The hoses of a welding torch hang from a post on a cart, so that they stay above the work while the robot moves. The post stands on a steel foot plate, 206 × 64 mm, between two gussets that rise 135 mm on opposite sides, and carries a 56.8 mm wide hanger plate whose underside is 924.1 mm above the foot plate's top. Allow for a sideways pull of 150 N at the top when the hoses catch, for 200 posts a year, and for spatter and knocks.

The pull can come from any side, so a square tube suits, and its flat sides take the gussets. In S235 it welds to foot, gussets and hanger.

I take 50.8 mm with a 2.4 mm wall. At the foot the moment is 150 × 0.924 = 139 N m. With a section modulus of 6,880 mm³ that gives 20 MPa, and the top moves by about 1.1 mm. A 38.1 mm tube with the same wall would hold as well, but would move 2.7 mm and swing more with the hoses.

The width also leaves 3 mm on each side of the hanger plate and 6.6 mm on each side of the foot for the welds.

The post is sawn square at both ends, 924.1 mm long, and has no holes of its own.

CAD program (CadQuery, mm):

```python
"""Mast."""

import cadquery as cq

STOUT = 4.76
PLATE = 6.35
SLAB = 12.7
RAIL, RAIL_WALL, RAIL_R = 38.1, 2.4, 4
CASTOR_H = 174
RAIL_Z = CASTOR_H + SLAB
DECK = RAIL_Z + RAIL + STOUT
CAB_H = 630
SHELF = DECK + CAB_H
MAST = 50.8
MAST_TOP = 1790

length = MAST_TOP - SHELF - PLATE
side = MAST

bore = (
    cq.Workplane("XY")
    .rect(side - 2 * RAIL_WALL, side - 2 * RAIL_WALL)
    .extrude(length)
    .edges("|Z")
    .fillet(RAIL_R - RAIL_WALL)
)

tube = (
    cq.Workplane("XY")
    .rect(side, side)
    .extrude(length)
    .edges("|Z")
    .fillet(RAIL_R)
    .cut(bore)
)

result = tube
```
